- Lowest length of the core in a spider's moving foreleg. Datum: the ankle.
- The line comes down from the hock, 709 mm away, at 55.6° below level. At the ankle it turns to 88° below level, toward a foot 260 mm on.
- Top: fits 40 mm into a tube with a 26.4 mm bore, whose end is 589 mm above the ankle along the line. This joint is permanent.
- Bottom: a steel nut with a 22.8 mm spigot and a 26 mm head is fixed in for good; its head starts 59 mm below the ankle.
- A sleeve with a 26.4 mm bore turns and slides over the outside, from 18.5 mm below the ankle down.
- Room: a round skin, 38 mm across at its slimmest.
- Load: 150 N down on the foot, also with the leg swung up by 15°.
- 40 needed a year; keep it light, as it swings.

The outside is 26 mm, to enter the tube above and carry the turning sleeve below. A 1.5 mm wall gives a 23 mm bore for the nut's spigot. Where the upper tube ends, the foot is up to 0.52 m further out, with the leg raised: 150 N × 0.52 m = 78 N m, over 669 mm³, or 117 MPa. S355 has reserve even with this thin wall, which saves mass at the far end of a swinging leg.

The sleeve decides the bend. It needs straight tube from 18.5 mm below the ankle, and a 32.4° bend on a 52 mm radius ends at 15 mm. A much wider radius would run into the sleeve.

The long straight is 614 mm and the short one 44 mm. The tube stops 59 mm below the ankle, square, where the nut's head closes it.

CAD program (CadQuery, mm):

```python
"""Fore shin tube. The origin is the leg's root, with x outward and y up; the ankle is at (1616, -25)."""

import math
import cadquery as cq

SHORT_TARSUS = 260
HOCK, FOOT, RAKE = (1215, 560), (1625, -285), 2
ANKLE_STUB = 18
CORE = (26, 1.5)  # shin tube
CORE_BEND = 52  # its bend radius
CORE_PAST, CORE_LAP = 120, 40  # the tibia runs so far past the corner of its last bend, and holds so much of the shin
TARSUS_SOCKET = 45
PLUG_HEAD = 4


def sin(a):
    return math.sin(math.radians(a))


def cos(a):
    return math.cos(math.radians(a))


def polar(length, angle, start=(0, 0)):
    return start[0] + length * cos(angle), start[1] + length * sin(angle)


def bearing(a, b):
    return math.degrees(math.atan2(b[1] - a[1], b[0] - a[0]))


def toward(a, b, distance):
    return polar(distance, bearing(a, b), a)


d, wall = CORE
ankle = polar(SHORT_TARSUS, 90 + RAKE, FOOT)
start = toward(HOCK, ankle, CORE_PAST - CORE_LAP)
end = toward(ankle, FOOT, ANKLE_STUB + TARSUS_SOCKET - PLUG_HEAD)
turn = abs(bearing(ankle, FOOT) - bearing(HOCK, ankle))
cut = CORE_BEND * math.tan(math.radians(turn / 2))

# Centre line of the shin tube
path = (
    cq.Workplane("XY")
    .moveTo(*start)
    .lineTo(*toward(ankle, start, cut))
    .tangentArcPoint(toward(ankle, end, cut), relative=False)
    .lineTo(*end)
)

section = cq.Plane(
    origin=(*start, 0),
    xDir=(0, 0, 1),
    normal=(ankle[0] - start[0], ankle[1] - start[1], 0),
)
tube = cq.Workplane(section).circle(d / 2).circle(d / 2 - wall).sweep(path)

result = tube
```
